- Top and side casing of a plate reader. With the fascia already on it, it slides over the finished instrument from the front.
- Datum: x from the centre plane, y back from the fascia's rear plane, z from the bench.
- Outline: 435 mm wide, z 20 to 380; the rear housing begins at y 336.
- Base plate, z 27 to 35: 416 mm wide up to y 6, at most 432 mm behind. M4 threads in its sides at y 325, z 31.
- Bulkhead at y 318 to 336: 428 mm wide, top at z 378.
- Fascia: M4 inserts at x ±205, z 44 and 362, and at x 100, z 367.5, screwed from behind.
- Left wall: a 141 x 153 mm hatch hangs on 3 mm pegs at y 32 and 157, z 215 and 330, held by magnets. A hand reaches in behind it.
- Fans draw up to 22 m³/h through the casing.
- Ethanol wiping; 400 a year.

Magnets must hold the hatch, so the cover is steel: 1.5 mm DC01, laser-cut, bent and powder coated. No mould is needed for 400 a year.

One sheet forms the top and both sides. Flanges 18 mm wide turn in at the front and take the fascia's screws in 4.5 mm holes. The side flanges end 5 mm below the top and the top flange stops 1 mm short of them, so the bends don't collide in the corners.

A notch 8.5 mm high in each side flange fits round the 8 mm base. Its upper edge rides on the base as the cover slides home.

The hand opening is 109 x 96 mm, which leaves the hatch a lap of at least 16 mm. The pegs enter 3.4 mm holes.

Seven slots low in each side and three high on the right give about 3,000 mm²: 22 m³/h / 3600 / 0.0030 m² = 2 m/s. At 4 mm or less they keep fingers out.

CAD program (CadQuery, mm):

```python
"""Cover."""

import cadquery as cq

SIDES = (-1, 1)
CLEAR = {2.5: 2.9, 3: 3.4, 4: 4.5, 5: 5.5}  # clearance holes
HALF, BOTTOM, TOP, COVER_DEPTH, SKIN = 217.5, 20, 380, 336, 1.5
FLANGE = 18
VENT_PITCH, VENT_Z, VENT_LENGTHS = 8, 74, (36, 56, 56, 56, 56, 56, 36)
VENT_Y = {1: 131, -1: 269.5}
HATCH_Y, HATCH_Z = (24, 165), (185, 338)
HATCH_STUDS = [(y, z) for y in (HATCH_Y[0] + 8, HATCH_Y[1] - 8) for z in (HATCH_Z[0] + 30, HATCH_Z[1] - 8)]
FASCIA_SCREWS = [(s * 205, z) for s in SIDES for z in (44, 362)] + [(100, 367.5)]
BASE_Z = 27
BASE_TOP = 35
EDGE_Z = (BASE_Z + BASE_TOP) / 2
COVER_SCREW_Y = 325
TONGUE = 208


def box(x0, x1, y0, y1, z0, z1):
    """A block between those planes."""
    return cq.Workplane("XY").box(x1 - x0, y1 - y0, z1 - z0, centered=False).translate((x0, y0, z0))


def bent(outer, inner, edges):
    """Bent sheet: what the inner block leaves of the outer one; the inside radius is SKIN."""
    return outer.edges(edges).fillet(2 * SKIN).cut(inner.edges(edges).fillet(SKIN))


def grille(x, y, z, pitch, width, lengths):
    """Upright slots through a side wall."""
    slots = cq.Workplane("YZ", origin=(x, 0, 0))
    for k, length in enumerate(lengths):
        slots = slots.moveTo(y + pitch * (k - (len(lengths) - 1) / 2), z).slot2D(length, width, 90)
    return slots.extrude(SKIN, both=True)


front = 2 * SKIN
cover = bent(
    box(-HALF, HALF, front, COVER_DEPTH, BOTTOM, TOP),
    box(-HALF + SKIN, HALF - SKIN, front, COVER_DEPTH, BOTTOM, TOP - SKIN),
    "|Y and >Z",
)

# flanges for the fascia
side_flange = bent(
    box(HALF - FLANGE, HALF, 0, 20, BOTTOM, TOP - 5),
    box(HALF - FLANGE, HALF - SKIN, SKIN, 20, BOTTOM, TOP - 5),
    "|Z and <Y and >X",
).cut(box(HALF - FLANGE, TONGUE + 1, 0, SKIN, BASE_Z - 0.5, BASE_TOP))  # this slot rides on the base
top_flange = bent(
    box(FLANGE + 1 - HALF, HALF - FLANGE - 1, 0, 20, TOP - FLANGE, TOP),
    box(FLANGE + 1 - HALF, HALF - FLANGE - 1, SKIN, 20, TOP - FLANGE, TOP - SKIN),
    "|X and <Y and >Z",
)
cover = cover.union(side_flange).union(side_flange.mirror("YZ")).union(top_flange)

for s in SIDES:
    cover = cover.cut(grille(s * HALF, VENT_Y[s], VENT_Z, VENT_PITCH, 4, VENT_LENGTHS))
cover = cover.cut(
    cq.Workplane("YZ").moveTo(COVER_SCREW_Y, EDGE_Z).circle(CLEAR[4] / 2).extrude(HALF + 1, both=True)
)
cover = cover.cut(grille(HALF, 280, 362, 7, 3.5, (24, 24, 24)))

hatch = box(
    -HALF, -HALF + SKIN, HATCH_Y[0] + 16, HATCH_Y[1] - 16, HATCH_Z[0] + 25 + 16, HATCH_Z[1] - 16
).edges("|X").fillet(21 - 16)
cover = cover.cut(hatch)
cover = cover.cut(
    cq.Workplane("YZ", origin=(-HALF, 0, 0)).pushPoints(HATCH_STUDS).circle(CLEAR[3] / 2).extrude(SKIN)
)
cover = cover.cut(cq.Workplane("XZ").pushPoints(FASCIA_SCREWS).circle(CLEAR[4] / 2).extrude(-SKIN))

result = cover
```
